One part a year is needed to wrap the bow of a floating camera boat, tie its rib ends together and take the bumps against the bank. From the centre of the bow's half circle, at the height of the screws, the rib ends lie 98 mm to each side at 0, 105 and 210 mm aft, with M3 threads, and a nose block of 98 mm radius takes 2.9 mm screws 21 degrees to each side of dead ahead. On each side it meets a strip 2 mm thick, which reaches from 4.5 below to 7.5 above the screws and starts 263.1 mm aft; a plate outside bridges that joint with 3 mm rivets 7 mm to each side of 263, and one more 3 mm rivet sits 55 mm aft.

A long U of constant section is best bent from flat bar; cut from plate, it would waste nearly all of the sheet. I use 12 × 2 mm 5052-H32, to run flush with the side strips, and it resists salt water bare.

The half circle has an inner radius of 98 mm, to lie on ribs and nose block, and 100 mm outside. Bending strains the surface by 2 / (2 × 99) = 1%, which this temper takes without cracking. The straight legs are 262.9 mm long, which leaves 0.2 mm at each joint, and the bar's length is 2 × 262.9 + π × 99 = 837 mm.

Screw holes are 3.4 mm, so the M3 screws still find their threads if the curve springs a little. Rivet holes are 3.1 mm, at 256 mm for the joints and at 55 mm. All lie 4.5 mm above the lower edge, at the ribs' threads.

The part in OpenSCAD (millimetres):

```openscad
// Bow rim.

$fn = 96;

SIDES = [1, -1];  // port, starboard; the bow is at -y
CLEAR_M3 = 3.4;  // clearance hole: ISO 273 medium
RIVET_HOLE = 3.1;
PLATE = 2;
LENGTH = 620;
BEAM = 200;
END_Y = (LENGTH - BEAM) / 2;
RIBS_Y = [-END_Y, -105, 0];
RIM_Z = 224;
RIM_H = 12;
RIM_SCREW_Z = 228.5;
RIM_R = BEAM / 2 - PLATE;  // inside
RIM_JOINT_Y = 53;
RIM_GAP = 0.2;
RIM_RIVET_Y = -155;
FISH_PITCH = 14;
STEM_RIM_ANGLE = 21;
RIM_LEG = END_Y + RIM_JOINT_Y - RIM_GAP / 2;
eps = 0.1;

// A half circle towards the bow, with straight legs.
module bow_outline(r, leg) {
    circle(r, $fn = 360);
    translate([-r, 0]) square([2 * r, leg]);
}

// A hole through the rim on the +x side.
module rim_hole(d) {
    translate([RIM_R - eps, 0, 0])
        rotate([0, 90, 0])
            cylinder(d = d, h = PLATE + 2 * eps);
}

module side_holes(d, ys) {
    for (y = ys, s = SIDES)
        translate([0, y, 0])
            rotate([0, 0, s > 0 ? 0 : 180])
                rim_hole(d);
}

// The origin is the centre of the half circle, at the screws' height.
module rim_holes() {
    side_holes(CLEAR_M3, [for (y = RIBS_Y) y + END_Y]);
    for (s = SIDES)
        rotate([0, 0, -90 + s * STEM_RIM_ANGLE])
            rim_hole(CLEAR_M3);
    side_holes(RIVET_HOLE, [RIM_LEG + (RIM_GAP - FISH_PITCH) / 2, RIM_RIVET_Y + END_Y]);
}

difference() {
    translate([0, 0, RIM_Z - RIM_SCREW_Z])
        linear_extrude(RIM_H)
            difference() {
                bow_outline(BEAM / 2, RIM_LEG);
                bow_outline(RIM_R, RIM_LEG + eps);
            }
    rim_holes();
}
```
